We use the same middle gear in the robot's two wheel drives and two side-brush drives, so 200,000 a year. Axial positions are from the motor's mounting face.

It turns on a fixed 2 mm steel pin, between a 4.8 mm thrust boss at 5.45 and a flat cover at 14.2. It is driven by a 12-tooth nylon pinion of module 0.6, 17.4 mm away, which spans 4.6 to 8.7; the large gear below that pinion ends at 4.6. It drives a nylon wheel of module 0.8 that spans 9.3 to 13.9: 44 teeth at 22.4 mm in the wheel drive, 32 teeth at 17.6 mm in the brush drive. All teeth have 20° pressure angle. The mating pinion is shifted out by 0.3 module, the driven wheels in by 0.3.

The worst load is a stalled wheel, 0.8 N m at the 44-tooth gear. The case is greased and closed.

The centre distances leave 46 teeth of module 0.6 on the input and 12 of module 0.8 on the output, moulded in one piece. Twelve teeth would be undercut, so they're shifted out by 0.3 module, and the 46 in by the same.

A stall puts 0.8 × 12 / 44 = 0.22 N m on this gear, or 45 N at the small teeth. Over 4.6 mm of face, with a form factor near 0.3, that's about 41 MPa. Acetal stands some 60, and it runs well against nylon.

That form factor is for rounded tooth roots. With sharp ones the small teeth would be only 1.25 mm thick there, which brings the factor down to 0.23 and the stress up to about 53 MPa, before the notch in the corner adds its own. That's too close to 60, so the small teeth have a 0.3 mm radius at their roots. It keeps the factor near 0.3, and its own notch effect, about 1.4 times, brings the peak to some 58 MPa; a 0.2 mm radius would leave about 64. The sum puts the whole load on one tooth's tip, where two teeth share it, so it's on the safe side. The driven wheels' tips stay 0.24 mm off the root, where the radius has all but run into the flank, so they clear it.

The large teeth are 2.9 mm wide and stay at least 0.7 mm above the gear below. The whole piece is 8.45 mm long in a room of 8.75, so it has 0.3 mm of end play. The bore is 2.2 mm.

At 200,000 a year it's injection moulded. A groove 1 mm deep sinks the web below the hub and rim, and the gate sits in it, so its stub can't touch the thrust boss.

The part in build123d (millimetres):

```python
"""Second gear."""

import math
from build123d import *

DRAFT = 0.6
SECOND = ((0.6, 46), (0.8, 12))
SHIFT, BACKLASH = 0.3, 0.2  # of the module; pinions are shifted out and their wheels in
LEVEL_2 = (5.6, 8.5)
CASE_DEPTH = 14.2
END_PLAY = 0.15
GEAR_BORE = 2.2
ROOT_RADIUS = 0.3  # at the small teeth's roots, which a stalled wheel loads most


def toward(start, length, angle):
    return start[0] + length * math.cos(math.radians(angle)), start[1] + length * math.sin(math.radians(angle))


def disc(d, *points):
    with BuildSketch() as sketch:
        with Locations(*(points or [(0, 0)])):
            Circle(d / 2)
    return sketch.sketch


def ring(outer, inner, *points):
    return disc(outer, *points) - disc(inner, *points)


def rounded(outline, r, where=lambda v: True):
    with BuildSketch() as sketch:
        add(outline)
        fillet(sketch.vertices().filter_by(where), r)
    return sketch.sketch


def prism(outline, start, end, on=Plane.XY, draft=DRAFT):
    """The outline at start, extruded to end and narrowing by the draft."""
    way, solids = on.z_dir * (end - start), []
    for face in outline.faces():
        solid = Solid.extrude(on.offset(start) * face, way)
        if draft:
            walls = [f for f in solid.faces() if abs(f.normal_at().dot(on.z_dir)) < 1e-6]
            solid = solid.draft(walls, Plane(on.offset(start).origin, z_dir=way), draft)
        solids.append(solid)
    return Part(solids)


def pad(outline, start, end, on=Plane.XY, draft=DRAFT):
    add(prism(outline, start, end, on, draft))


def pocket(outline, start, end, on=Plane.XY, draft=DRAFT):
    add(prism(outline, start, end, on, draft), mode=Mode.SUBTRACT)


def plate(outline, start, end, on=Plane.XY):
    pad(outline, start, end, on, 0)


def pierce(outline, start, end, on=Plane.XY):
    pocket(outline, start, end, on, 0)


def teeth(gear, shift=None, root_radius=0):
    """An involute spur gear of 20 degrees, with a tooth on +x."""
    module, count = gear
    shift = (SHIFT if count < 17 else -SHIFT) if shift is None else shift
    pitch, pressure = module * count / 2, math.radians(20)
    base, tip, root = pitch * math.cos(pressure), pitch + module * (0.95 + shift), pitch - module * (1.25 - shift)
    involute = lambda a: math.tan(a) - a
    half = lambda r: math.degrees((math.pi / 2 + 2 * shift * math.tan(pressure) - BACKLASH / 2) / count + involute(pressure) - involute(math.acos(min(base / r, 1))))
    foot, step = max(base, root), 360 / count
    flank = [foot, foot + (tip - foot) * 0.4, tip]
    at = lambda r, angle: toward((0, 0), r, angle)
    edges = []
    for k in range(count):
        for way in (-1, 1):
            edges.append(Edge.make_three_point_arc(*(at(r, k * step + way * half(r)) for r in flank)))
            if foot > root:
                edges.append(Edge.make_line(at(root, k * step + way * half(foot)), at(foot, k * step + way * half(foot))))
        edges.append(Edge.make_line(at(tip, k * step - half(tip)), at(tip, k * step + half(tip))))
        edges.append(Edge.make_line(at(root, k * step + half(foot)), at(root, (k + 1) * step - half(foot))))
    outline = Sketch([Face(Wire(edges))])
    return rounded(outline, root_radius, lambda v: math.hypot(v.X, v.Y) < root + 0.01) if root_radius else outline


with BuildPart() as part:
    plate(teeth(SECOND[0]), *LEVEL_2)
    plate(teeth(SECOND[1], root_radius=ROOT_RADIUS), LEVEL_2[1], CASE_DEPTH - END_PLAY)
    pierce(ring(21.5, 7), LEVEL_2[0], LEVEL_2[0] + 1)
    pierce(disc(GEAR_BORE), 0, CASE_DEPTH)

result = part.part
```
